A rubber disc couples each scrubbing brush of a floor cleaner to its motor. Three screws hold the disc to the plate on one side and three to the hub on the other, all on an 88 mm circle. Each screw needs a spacer: 12 in a machine, 1,800 a year.

From the metal face: the disc must stand 12 mm off. It is 8 mm thick, with 11.6 mm holes. An M8 × 30 screw with a 16 mm washer closes the joint, tightened to 5 kN. The rubber should be gripped firmly but must not carry that force, or the screw will work loose. A rubber ring of 68 mm outside fills the middle of the gap, so stay clear of it.

A stalling brush puts 45 N m through three screws. The joint is soaked in cleaning solution.

At 1,800 a year a short turned piece from thick 304 tube is cheap, and it needs no coating in the wet.

It has two steps. The foot is 16 mm across and 12 mm long, which sets the gap; at 44 mm from the centre it passes the rubber ring by 2 mm. The sleeve is 12 mm across, a light squeeze in the disc's hole, and 7 mm long. The washer lands on the sleeve, so the screw is tight on metal while the 8 mm rubber is squeezed by an eighth.

The bore is 8.5 mm. The sleeve's chamfered end face still has 38 mm², so 5 kN gives 130 MPa.

The stall puts 45/(3 × 0.044) = 341 N on each sleeve. At 15.5 mm from the foot it tips with 5.3 N m, which 0.7 kN of clamping holds.

The part in build123d (millimetres):

```python
"""Coupling spacer."""

from functools import cache
from build123d import *

SPACER_L = 12
COUPLING_GRIP = 7
SLEEVE_D = 12


def shape(*corners):
    """A face with these corners; a third number rounds the corner."""
    face = Face(Wire.make_polygon([c[:2] for c in corners]))
    for x, y, r in (c for c in corners if len(c) > 2):
        face = face.fillet_2d(r, [face.vertices().sort_by_distance((x, y, 0))[0]])
    return face if face.normal_at().Z > 0 else -face


def spun(*corners):
    """A solid of revolution about z from (radius, z) corners."""
    return Solid.revolve(Plane.XZ * shape(*corners), 360, Axis.Z)


def turned(profile):
    with BuildPart() as piece:
        add(spun(*profile))
    return piece.part


COUPLING_SPACER = [(4.25, 0), (7.7, 0), (8, 0.3), (8, SPACER_L), (SLEEVE_D / 2, SPACER_L), (SLEEVE_D / 2, SPACER_L + COUPLING_GRIP - 0.5), (SLEEVE_D / 2 - 0.5, SPACER_L + COUPLING_GRIP), (4.25, SPACER_L + COUPLING_GRIP)]


@cache
def make_coupling_spacer():
    """Its screw tightens on the sleeve, with the rubber disc squeezed by an eighth."""
    return turned(COUPLING_SPACER)


result = make_coupling_spacer()
```
